Between a servo motor's body and its feedback cover, this 57 mm square piece carries the rear 8 x 22 x 7 bearing, which must slide under a 30 N wave washer needing 1.5 mm; distances run rearward from the body's end, angles anticlockwise from the right, seen from the rear. The body has a 52 mm bore and M3 threads at 49 x 32 mm; the bearing starts at -2.5 mm; the cover starts at 6.5 mm, with a 50 mm bore, a 47 x 1.5 O-ring and M4 screws on a 47.14 mm square reaching 5.5 mm in. A live 13.8 x 5.4 mm connector passes upright at radius 16.7, 0°, its latch reaching 4.9 mm outward, and a 5.2 mm plug at 16.5, 210°; on a face at 11 mm sit 2 mm dowels (16.5; 106°, 134°), M2 screws (18.1; 92°, 148°), M2.5 standoffs (18; 70°, 180°, 290°) and an M3 earth screw (19.5; -35°); 1,000 yearly.

Bearing and body must share an axis, so the spigot and the bearing seat are turned in one chucking, after the encoder side. The square, the window and the holes are milled. The material is 6061-T6 bar, which also conducts the earth.

The seat is 22.01 mm, a sliding fit, and 9 mm deep: 0.5 mm of lead, 7 mm of bearing and 1.5 mm for the washer. A 15 mm hole behind it passes the shaft and leaves a ledge for the washer.

The plate is 6.5 mm thick and tapped through for the cover's M4 screws. A raised rim, 49.94 mm across and 4.5 mm high, centres the cover, holds the O-ring in a 47.5 mm groove and provides the face at 11 mm.

The connector's window is widened only on the latch's side. It keeps 2 mm to the bearing seat and 1.1 mm to the O-ring's groove. The M3 heads sit in 3.3 mm counterbores, so the cover closes over them.

The model, in FreeCAD:

```python
"""Rear plate."""

from math import cos, radians, sin
import FreeCAD as App
import Part
from FreeCAD import Vector

frame = 57
corner_r = 4
edge_break = 0.7
lead_in = 0.3
flange_t = 7
housing_l = 87
plate_t = 6.5
plate_y = flange_t + housing_l
spigot_l = 3
spigot_play = 0.03
bolt_square = 47.14
screw_d = 4
thread_mouth_d = 4.5
coarse_pitch = {2: 0.4, 2.5: 0.45, 3: 0.5, 4: 0.7}
plate_screw_span = (49, 32)
plate_hole_d = 3.4
plate_counterbore_d = 6
plate_counterbore_h = 3.3
rear_bore_d = 52
rear_bearing = (8, 22, 7, 12.5)  # 608
slide_seat_d = rear_bearing[1] + 0.01  # G6, so that the outer ring can follow the warm shaft
rear_bearing_y = 91.5
wave_gap = 1.5
rear_seat_l = rear_bearing_y + rear_bearing[2] + wave_gap - plate_y
tail_hole_d = 15
thermistor_angle = 210
rim_d = 50
rim_l = 4.5
rim_play = 0.06
plate_h = plate_t + rim_l
o_groove_d = 47.5  # squeezes the ring by a sixth
o_groove_l = 2
o_groove_from = 1.2
fitting_r = 18
sensor_hole_d = 6  # passes the thermistor's plug
sensor_r = 16.5
earth_r = 19.5
earth_angle = -35
earth_screw = (3, 6)
small_thread_l = 5.8
small_drill_l = 7
reader_angle = 120
reader_screw = (2, 8)
reader_screws = ((16, 8.5), (16, -8.5))
reader_dowels = ((16, 4), (16, -4))
reader_dowel = (2, 6)  # ISO 2338
reader_dowel_in = 4
standoff_angles = (70, 180, 290)
board_screw = (2.5, 5)
phase_r = 16.7
window_r = 2.7
window_corners = ((-1, -5.4), (1, -5.4), (3.2, -1.3), (3.2, 1.3), (1, 5.4), (-1, 5.4))  # centres of its radii, from the header's middle


def polar(r, angle):
    return r * cos(radians(angle)), r * sin(radians(angle))


def rotated(points, angle):
    c, s = polar(1, angle)
    return [(x * c - y * s, x * s + y * c) for x, y in points]


def corners_of(w, h):
    return [(sx * w / 2, sy * h / 2) for sx, sy in ((1, 1), (-1, 1), (-1, -1), (1, -1))]


def chamfered(corners):
    """(diameter, z) points of a turned outline; a third number breaks that corner at 45 degrees."""
    points = []
    for k, (d, z, *size) in enumerate(corners):
        if not size:
            points.append((d, z))
            continue
        for other in (corners[k - 1], corners[(k + 1) % len(corners)]):
            way = Vector((other[0] - d) / 2, other[1] - z, 0).normalize() * size[0]
            points.append((d + 2 * way.x, z + way.y))
    return points


def turned(outline):
    points = [Vector(d / 2, 0, z) for d, z in outline]
    section = Part.Face(Part.makePolygon(points + points[:1]))
    return section.revolve(Vector(0, 0, 0), Vector(0, 0, 1), 360)


mount_holes = corners_of(bolt_square, bolt_square)
plate_screw_holes = corners_of(*plate_screw_span)
standoff_holes = [polar(fitting_r, a) for a in standoff_angles]
earth_hole = polar(earth_r, earth_angle)
sensor_hole = polar(sensor_r, thermistor_angle)
window_centres = [(phase_r + x, y) for x, y in window_corners]
reader_screw_holes = rotated(reader_screws, reader_angle)
reader_dowel_holes = rotated(reader_dowels, reader_angle)
plate_front = [(rear_bore_d - spigot_play, -spigot_l, lead_in), (rear_bore_d - spigot_play, 0)]
plate_rim = [(rim_d - rim_play, plate_t), (rim_d - rim_play, plate_h, lead_in)]
plate_bore = [(rear_bore_d, -spigot_l), (slide_seat_d, -spigot_l, lead_in), (slide_seat_d, rear_seat_l), (tail_hole_d, rear_seat_l), (tail_hole_d, plate_h)]
plate_taps = ((reader_screw[0], reader_screw_holes), (board_screw[0], standoff_holes), (earth_screw[0], [earth_hole]))

plate = Part.makeBox(frame, frame, plate_t, Vector(-frame / 2, -frame / 2, 0))
plate = plate.makeFillet(corner_r, [e for e in plate.Edges if e.BoundBox.ZLength > plate_t / 2])
plate = plate.makeChamfer(edge_break, [e for e in plate.Edges if e.BoundBox.ZLength < plate_t / 2])
plate = plate.fuse(turned(chamfered([(0, -spigot_l), *plate_front, *plate_rim, (0, plate_h)]))).removeSplitter()

through = Vector(0, 0, plate_h + spigot_l)
centres = [Vector(x, y, -spigot_l) for x, y in window_centres]
window = Part.Face(Part.makePolygon(centres + centres[:1])).makeOffset2D(window_r).extrude(through)
sensor = Part.makeCylinder(sensor_hole_d / 2, through.z, Vector(*sensor_hole, -spigot_l))
plate = plate.cut(window).cut(sensor)
faces = sorted(plate.Faces, key=lambda f: f.CenterOfMass.z)
mouths = [w for f in (faces[0], faces[-1]) for w in f.Wires if not w.isSame(f.OuterWire)]
plate = plate.makeChamfer(lead_in, [e for mouth in mouths for e in mouth.Edges])

plate = plate.cut(turned([(0, -spigot_l), *chamfered(plate_bore)[1:], (0, plate_h)]))

groove_at = Vector(0, 0, plate_t + o_groove_from)
o_groove = Part.makeCylinder(rim_d / 2, o_groove_l, groove_at).cut(Part.makeCylinder(o_groove_d / 2, o_groove_l, groove_at))
plate = plate.cut(o_groove)

down = Vector(0, 0, -1)
holes = []
for x, y in mount_holes:
    at = Vector(x, y, 0)
    holes.append(Part.makeCylinder(screw_d / 2, plate_t, at))
    holes.append(Part.makeCone(thread_mouth_d / 2, screw_d / 2, (thread_mouth_d - screw_d) / 2, at))
for x, y in plate_screw_holes:
    at = Vector(x, y, plate_t)
    holes.append(Part.makeCylinder(plate_hole_d / 2, plate_t, at, down))
    holes.append(Part.makeCylinder(plate_counterbore_d / 2, plate_counterbore_h, at, down))
for x, y in reader_dowel_holes:
    at = Vector(x, y, plate_h)
    holes.append(Part.makeCone(reader_dowel[0] / 2 + lead_in, reader_dowel[0] / 2, lead_in, at, down))
    holes.append(Part.makeCylinder(reader_dowel[0] / 2, reader_dowel_in + 0.5, at, down))
    holes.append(Part.makeCylinder(reader_dowel[0] / 2 - 0.05, reader_dowel_in + 1.2, at, down))
for d, places in plate_taps:
    for x, y in places:
        at = Vector(x, y, plate_h)
        holes.append(Part.makeCylinder(d / 2, small_thread_l, at, down))
        holes.append(Part.makeCylinder((d - coarse_pitch[d]) / 2, small_drill_l, at, down))
for hole in holes:
    plate = plate.cut(hole)

result = plate.removeSplitter()
Part.show(result)
```
